A small brushed motor, 18,500 rpm and 14 mN m at stall, needs the first gear of a steering servo's train on its plain 1.5 mm shaft. The mate is a hardened steel wheel: 41 teeth, module 0.3, pressure angle 20 degrees, profile shift -0.45, face 1.0 mm, on an axis 7.5 mm away. Measured from the wheel's lower face, another wheel turns at 1.4 mm, and the pocket round the pinion is 4.1 mm across. The gears run greased; 50,000 a year.

The centre distance and module leave 2 x 7.5 / 0.3 - 41 = 9 teeth. So few would be badly undercut, so the profile is shifted by +0.45, which also matches the wheel. The tips are turned down by 0.15 modules to keep a land.

The tooth force is 14 / 1.35 = 10 N. Over a 1 mm face that is roughly 90 MPa at the root, so brass is enough. It turns and hobs fast from rod and runs well against hard steel.

The pinion is 1.4 mm long, so it covers the 1.0 mm face even if it is pressed on slightly high or low. The bore is 1.48 mm, 0.02 mm tight. Only 0.37 mm of brass lies between bore and tooth root, and that interference strains it past yield. The grip therefore depends on the brass's strength, and its slip torque should be tested.

The part in CadQuery (millimetres):

```python
"""Motor pinion. Its origin lies in its lower end, 0.25 mm below the wheel's lower face."""

from math import acos, cos, degrees, pi, radians, sin, tan
import cadquery as cq


class Gear:
    """Involute teeth, with the first tooth on +x."""

    def __init__(
        self,
        module,
        teeth,
        shift,
        pressure_angle=20,
        backlash=0.02,
        short=0,  # modules by which the tips are turned down, for a land of 0.4 modules
    ):
        self.module = module
        self.teeth = teeth
        self.shift = shift
        self.pressure_angle = pressure_angle
        self.backlash = backlash
        self.short = short

    @property
    def pitch_r(self):
        return self.module * self.teeth / 2

    @property
    def tip_r(self):
        return self.pitch_r + self.module * (1 + self.shift - self.short)

    @property
    def root_r(self):
        return self.pitch_r - self.module * (1.25 - self.shift)

    @property
    def base_r(self):
        return self.pitch_r * cos(radians(self.pressure_angle))

    def half_tooth(self, r):
        """Half of a tooth's thickness at radius r, in degrees."""
        flank, there = radians(self.pressure_angle), acos(min(self.base_r / r, 1))
        thickness = self.module * (pi / 2 + 2 * self.shift * tan(flank)) - self.backlash
        return degrees(thickness / 2 / self.pitch_r + tan(flank) - flank - tan(there) + there)

    def point(self, tooth, side, r):
        return polar(r, 360 * tooth / self.teeth + side * self.half_tooth(r))


MOTOR_PINION_L = 1.4
MOTOR_SHAFT_D = 1.5
MOTOR_PRESS = 0.02
MOTOR_PINION = Gear(0.3, 9, 0.45, short=0.15)


def polar(r, angle):
    return r * cos(radians(angle)), r * sin(radians(angle))


def teeth(gear):
    """The outline of a gear."""
    root_r, start, tip_r = gear.root_r, gear.base_r, gear.tip_r
    middle = (start + tip_r) / 2
    outline = cq.Workplane("XY").moveTo(*gear.point(0, -1, root_r))
    for k in range(gear.teeth):
        outline = (
            outline
            .lineTo(*gear.point(k, -1, start))
            .threePointArc(gear.point(k, -1, middle), gear.point(k, -1, tip_r))
            .threePointArc(polar(tip_r, 360 * k / gear.teeth), gear.point(k, 1, tip_r))
            .threePointArc(gear.point(k, 1, middle), gear.point(k, 1, start))
            .lineTo(*gear.point(k, 1, root_r))
            .threePointArc(polar(root_r, 360 * (k + 0.5) / gear.teeth), gear.point(k + 1, -1, root_r))
        )
    return outline.close()


result = (
    teeth(MOTOR_PINION)
    .extrude(MOTOR_PINION_L)
    .faces(">Z")
    .workplane(origin=(0, 0, 0))
    .hole(MOTOR_SHAFT_D - MOTOR_PRESS)
)
```
